Design the ring round the foot of a delivery robot that feels a touch and passes it to five switches. Heights are from the floor, positions from the robot's centre with y rearward. A chassis plate lies at 80 mm. Seven 5 mm shoulders hang from it at (0, 214), (±45, −214) and (±184, ±106), each ending in a 25 mm washer 4 mm below the plate. The ring must slide 4 mm fore and aft and swing 0.66 degrees about the rear shoulder. Sprung plungers push outward on it with 17 N each at 67 mm height: one ahead, two about 55 degrees to either side of it, and two about 22 degrees either side of astern. The shell above, a rounded oblong of 440 × 486 mm, starts at 82 mm, and the ring must meet obstacles before it does. A 2.5 × 8 mm rubbing strip goes round the outside. Keep 25 mm clear of the floor for sills. 2,000 a year.

A touch anywhere must reach a switch, so the ring has to be one stiff piece. Injection moulded ABS gives flange, lip and skirt in one shot.

- The flange is 3.5 mm thick in the 4 mm space between plate and washers, so it hangs with 0.5 mm of play.
- At the rear shoulder a slot 5.6 mm wide and 13 mm long lets the ring slide 4 mm each way and swing. The other six holes are 15 mm, which leaves 5 mm round each shoulder. Bosses of 23 mm surround all seven.
- The lip with its strip measures 450 × 496 mm, 5 mm proud of the shell on every side and so more than the 4 mm slide.
- The skirt runs down to 32 mm above the floor. It gives the plungers a wall to push on and stiffens the ring. It thins from 3.7 to 2.4 mm, which lets the core draw.

The model, in build123d:

```python
"""Bumper. A rigid ring that floats between five springs: it slides both ways and swings on the guide screw at the rear, and hangs loose on the other six."""

import math
from build123d import *

PLAN_FULLNESS = 2.8
INSIDE_R = 1.2
CHASSIS_Z = 80
BUMPER_LIP, BUMPER_SKIRT, BUMPER_FLANGE, BUMPER_Z = (225, 248), (215, 238), (197, 219), 32
BUMPER_TOP = CHASSIS_Z - 0.5
BUMPER_SEAT = CHASSIS_Z - 4
BUMPER_TRAVEL = 4
FLANGE_FULLNESS = 3.1
FACING_T = 2.5
LIP_Z = BUMPER_SEAT - 5


def corners(x, y, at=(0, 0)):
    return [(at[0] + i * x, at[1] + j * y) for j in (-1, 1) for i in (-1, 1)]


def pair(x, y):
    return [(-x, y), (x, y)]


BUMPER_GUIDE, BUMPER_HANGERS, HANGER_HOLE = (0, 214), pair(45, -214) + corners(184, 106), 15
BUMPER_SCREWS = [BUMPER_GUIDE, *BUMPER_HANGERS]
CUT = Mode.SUBTRACT
UP = (Align.CENTER, Align.CENTER, Align.MIN)


def rod(d, z0, z1, at=((0, 0),), mode=Mode.ADD):
    with Locations(*[(x, y, z0) for x, y in at]):
        Cylinder(d / 2, z1 - z0, align=UP, mode=mode)


def bore(d, z0, z1, at=((0, 0),)):
    rod(d, z0, z1, at, CUT)


def tablet(width, length, radius, z0, z1, at=((0, 0),), mode=Mode.ADD, taper=0):
    with BuildSketch(Plane.XY.offset(z0)) as plan:
        with Locations(*at):
            RectangleRounded(width, length, radius)
    extrude(plan.sketch, z1 - z0, taper=taper, mode=mode)


def ring_point(row, fullness, angle):
    z, a, b, middle, slope = (*row, 0, 0)[:5]
    c, s = math.cos(angle), math.sin(angle)
    r = (abs(c) ** fullness + abs(s) ** fullness) ** (-1 / fullness)
    return Vector(a * r * c, middle + b * r * s, z + slope * (middle + b * r * s))


def ring(row, fullness, count=32):
    return Wire([Edge.make_spline([ring_point(row, fullness, k * math.tau / count) for k in range(count)], periodic=True, parameters=list(range(count + 1)))])


def skin(rows, fullness=PLAN_FULLNESS, ruled=True):
    return Solid.make_loft([ring(row, fullness) for row in rows], ruled)


def inset(row, by, up=0):
    return (row[0] + up, row[1] - by, row[2] - by, *row[3:])


def blend(before, corner, after, radius):
    """Rows on the arc that rounds the middle one of three."""
    legs = [Vector(row[1] - corner[1], row[0] - corner[0]) for row in (before, after)]
    half, rows = math.radians(legs[0].get_angle(legs[1]) / 2), []
    for t in (0, 0.25, 0.5, 0.75, 1):
        reach = radius / math.tan(half) / (1 - 2 * t * (1 - t) * (1 - math.sin(half)))
        p, q = reach * (1 - t) ** 2 / legs[0].length, reach * t ** 2 / legs[1].length
        rows.append(tuple(c + (a - c) * p + (b - c) * q for a, c, b in zip(before, corner, after)))
    return rows


def contour(rows, radii, fullness=PLAN_FULLNESS):
    """A skin whose rows may step and turn back, rounded at those that radii names by their number."""
    ends = [inset(rows[0], 10), *rows, inset(rows[-1], 10)]
    runs = [[ring(row, fullness) for row in (blend(*ends[k:k + 3], radii[k]) if k in radii else [rows[k]])] for k in range(len(rows))]
    faces = [Face(runs[0][0]), Face(runs[-1][-1]), *[Shell.make_loft(run).face() for run in runs if run[1:]]]
    for a, b, (*_, first), (second, *_) in zip(rows, rows[1:], runs, runs[1:]):
        faces.append(Shell.make_loft([first, second], True).face() if a[0] != b[0] else Face(first, [second]) if a[1] > b[1] else Face(second, [first]))
    return Solid(Shell(faces)).fix()


under = BUMPER_SEAT
lip = [inset((z, *BUMPER_LIP), FACING_T + by) for z, by in ((BUMPER_TOP, 0.2), (LIP_Z, 0), (LIP_Z, 2.5), (under, 3))]
skirt = [inset((z, *BUMPER_SKIRT), by) for z, by in ((under, 0.3), (BUMPER_Z, 0.8), (BUMPER_Z, 3.2), (under, 4))]
with BuildPart() as bumper:
    add(contour(lip + skirt, dict.fromkeys((3, 4, 7), INSIDE_R)))
    add(skin([(under - 1, *BUMPER_FLANGE), (CHASSIS_Z, *BUMPER_FLANGE)], FLANGE_FULLNESS), mode=CUT)
    rod(HANGER_HOLE + 8, under, BUMPER_TOP, BUMPER_SCREWS)
    tablet(5.6, 5 + 2 * BUMPER_TRAVEL, 2.5, under - 1, CHASSIS_Z, [BUMPER_GUIDE], CUT)
    bore(HANGER_HOLE, under - 1, CHASSIS_Z, BUMPER_HANGERS)

result = bumper.part
```
